We need the bottom of a small tracked robot's sealed hull, 40 a year. Datum: centre of its top face, which lies 23 mm above the ground; x across, y along.

Everything above is screwed on from below:
- side walls, x ±94 to ±102: M4 at x ±98, y ±70 and ±200
- end pieces, reaching y ±250: M3 at x ±50, y ±246.5
- cross walls: M4 at x ±60, y ±157
- tray posts: M4 at x ±68, y ±80
- two motor drives: M4 at x ±48, y ±55
- a resistor: M4 at (42, 89) and (42, 143)

Battery pods hang outside the walls, out to x ±142 and y ±113, with their undersides level with the datum. Stones and kerbs must not reach them. The pods' lower edges are bevelled and rounded, so the flat undersides end at x ±137.5 and y ±108. Only the pods' outer walls and ends stand on the bottom plate, so that knocks pass by the packs into the side walls. The laden robot, 48 kg, may land on an edge. Expect mud and water, and keep mass and ground clearance in mind.

Ground clearance and mass both ask for a thin floor, and every neighbour sits on one plane, so a flat plate will do. I laser-cut it from 2 mm 6061-T6, with no bends and no tooling. It leaves 21 mm to the ground, or about 19 mm under the button heads. The plate weighs about 640 g, and each further millimetre would add 320 g.

The main rectangle is 204 × 502 mm, so it covers the walls' full thickness and runs 1 mm past the end pieces. That leaves a full face for sealant. Between the wheels it widens to 278 mm over a length of 220 mm. These wings are skids under the battery pods; they stop 3 mm inside the pods' outer edges, and their corners are rounded to 6 mm. That still covers the pods' flat undersides.

Alone, a wing would not stand a hard landing. The robot's 471 N at its edge, 37 mm out from the wall, make 17.4 N m. Even spread over all 220 mm, that is 119 MPa at rest; 6061-T6 yields at about 276 MPa, so 2.3 times the weight bends the wing. The pods' walls, which stand on the wings, have to carry such a blow, so the robot must not be driven with a pod off.

All 26 holes are plain clearance holes, 4.5 mm for M4 and 3.4 mm for M3, cut in the same pass as the outline. The 14 for cross walls, tray posts, drives and resistor lie inside the sealed rim, so their screws need sealant under the heads and on the threads, or the hull leaks.

The part in OpenSCAD (millimetres):

```openscad
// Floor. Its wings are skids under the battery pods.
//
// The origin is the centre of the underside, so the datum on the top face lies at z = 2.

$fn = 96;

HUB_Y = 204;
HULL_IN = 94;
HULL_OUT = 102;
FLOOR_T = 2;
FLOOR_Y = 250;
WALL_X = (HULL_IN + HULL_OUT) / 2;
FLOOR_SCREWS_Y = [-200, -70, 70, 200];
NOSE_FLOOR_SCREWS = [for (x = [-50, 50]) [x, 246.5]];
CROSS_SCREWS_X = [-60, 60];
POD_Y = 113;
POD_DEEP = 40;
TRAY_POSTS = [for (x = [-68, 68], y = [-80, 80]) [x, y]];
DRIVE_X = 48;
DRIVE_EARS = [[0, -55], [0, 55]];
RESISTOR_SPOT = [42, 116];
RESISTOR_EARS = [[0, -27], [0, 27]];
BARREL_R = 42;
CLEARANCE_3 = 3.4;
CLEARANCE_4 = 4.5;
BOTH = [-1, 1];

CROSS_T = 10;
CROSS_Y = HUB_Y - BARREL_R - CROSS_T / 2;

module pad(width, height, radius) {
    offset(r = radius)
        square([width - 2 * radius, height - 2 * radius], center = true);
}

module holes(spots, d) {
    for (spot = spots)
        translate(spot) circle(d = d);
}

wall_screws = [for (s = BOTH, y = FLOOR_SCREWS_Y) [s * WALL_X, y]];
nose_screws = [for (e = BOTH, spot = NOSE_FLOOR_SCREWS) [spot[0], e * spot[1]]];
units = concat(
    [for (s = BOTH, ear = DRIVE_EARS) ear + [s * DRIVE_X, 0]],
    [for (ear = RESISTOR_EARS) ear + RESISTOR_SPOT]
);
cross_screws = [for (e = BOTH, x = CROSS_SCREWS_X) [x, e * CROSS_Y]];

linear_extrude(height = FLOOR_T)
    difference() {
        union() {
            pad(2 * HULL_OUT, 2 * FLOOR_Y + 2, 2);
            pad(2 * (HULL_OUT + POD_DEEP - 3), 2 * POD_Y - 6, 6);
        }
        holes(concat(wall_screws, TRAY_POSTS, units, cross_screws), CLEARANCE_4);
        holes(nose_screws, CLEARANCE_3);
    }
```
